The lower half of a patient table tilts about one horizontal hinge. We need the pin for it, 360 a year.

- Two fixed frame cheeks, each 10 mm thick, have 25 mm holes. Their outer faces are 380 mm apart.
- The moving half turns on two bronze bushes of 25 mm bore. The middle of each bush is 21.5 mm inside the middle of its cheek.
- The pin must not turn or creep in the cheeks. Each cheek has an M6 set screw in its mid-plane, aimed at the axis from the foot side.
- At each end an M12 × 20 hexagon bolt holds a 4 mm washer, 36 mm across, against the cheek.
- The worst load in motion is 11 kN at one bush. Motion is slow, up to 30° in all.
- It is pushed in from one side after the bushes are in place.

The load sits 21.5 mm inside the cheek, so the pin bends: 11 kN × 21.5 mm = 237 N m. The threaded end is drilled as far as the bush's middle, which leaves 1,481 mm³ there and a stress of 160 MPa. C45 takes that without hardening, at a yield of roughly 305 MPa.

The pin is turned, milled and ground to 24.95 mm, which gives 0.05 mm of running play. It is then blackened. At 380 mm long it ends flush with the cheeks, and the end washers bridge both.

A flat 1 mm deep at each end meets the set screw and stops rotation. Both flats face the same way. They are 9.5 mm long, so they end inside the 10 mm cheek and leave the bushes a full round surface. The M12 threads are 22 mm deep for 16 mm of bolt. Chamfers of 1 mm lead the pin through the bushes.

CAD program (build123d, mm):

```python
"""Flexion pin."""

import math
from build123d import *

HEAVY = 10
PITCH = {3: 0.5, 4: 0.7, 5: 0.8, 6: 1, 8: 1.25, 10: 1.5, 12: 1.75, 14: 2, 16: 1.5, 24: 3}  # ISO 261 coarse, but fine for M16
RUNNING = 0.05  # play that comes off a shaft
LEAD_IN = 1
FLAT_DEEP = 1
FLAT_LONG = 9.5
CHEEK_Y = 180
FLEX_PIN = 25
PIN_BOLT = 12
PIN_THREAD = 22


def bends(corners):
    """Each corner as point, radius, the ways in and out, and its turn in radians (left is positive)."""
    points = [Vector(c[0], c[1]) for c in corners]
    for k, corner in enumerate(corners):
        come, go = (points[k] - points[k - 1]).normalized(), (points[(k + 1) % len(points)] - points[k]).normalized()
        yield points[k], corner[2] if len(corner) > 2 else 0, come, go, math.atan2(come.cross(go).Z, come.dot(go))


def rim(corners):
    """A closed wire through corners (x, y) or (x, y, radius)."""
    spans, edges = [], []
    for point, radius, come, go, turn in bends(corners):
        back = radius * math.tan(abs(turn) / 2)
        spans.append((point - come * back, come, point + go * back))
    for (start, come, end), (following, _, _) in zip(spans, spans[1:] + spans[:1]):
        if (end - start).length > 1e-6:
            edges.append(Edge.make_tangent_arc(start, come, end))
        if (following - end).length > 1e-6:
            edges.append(Edge.make_line(end, following))
    return Wire(edges)


def contour(corners, mode=Mode.ADD):
    add(Face(rim(corners)), mode=mode)


def facing(point, way):
    """The place of a screw or hole at a point on a face that looks this way."""
    return Location(Plane(origin=point, z_dir=way))


Z = Vector(0, 0, 1)
HANGING = (Align.CENTER, Align.CENTER, Align.MAX)
LENGTHWISE = Plane.XZ  # sketched in x and z; its normal is -y


def drilled(places, d, depth):
    with Locations(*places):
        Cylinder(d / 2, depth, align=HANGING, mode=Mode.SUBTRACT)


def blind(places, d, depth):
    """Holes that end in the drill's point."""
    drilled(places, d, depth)
    with Locations(*[place * Pos(0, 0, -depth) for place in places]):
        Cone(0, d / 2, d / 2 * math.tan(math.radians(31)), align=HANGING, mode=Mode.SUBTRACT)


def tapped(places, size, depth):
    """Blind threads, drilled three pitches deeper."""
    drilled(places, size, depth)
    blind(places, size - PITCH[size], depth + 3 * PITCH[size])


def turned(profile):
    """Adds a body of revolution about z through (radius, z)."""
    with BuildSketch(LENGTHWISE) as section:
        contour(profile)
    revolve(section.sketch, Axis.Z)


FLEX_PIN_LONG = 2 * (CHEEK_Y + HEAVY)
d = FLEX_PIN
long = FLEX_PIN_LONG
bolted = True

r = (d - RUNNING) / 2
with BuildPart() as pin:
    turned([(0, 0), (r - LEAD_IN, 0), (r, LEAD_IN), (r, long - LEAD_IN), (r - LEAD_IN, long), (0, long)])
    with Locations((r, 0, 0), (r, 0, long)):
        Box(2 * FLAT_DEEP, d, 2 * FLAT_LONG, mode=Mode.SUBTRACT)
    if bolted:
        tapped([Pos(0, 0, long), facing((0, 0, 0), -Z)], PIN_BOLT, PIN_THREAD)

result = pin.part
```
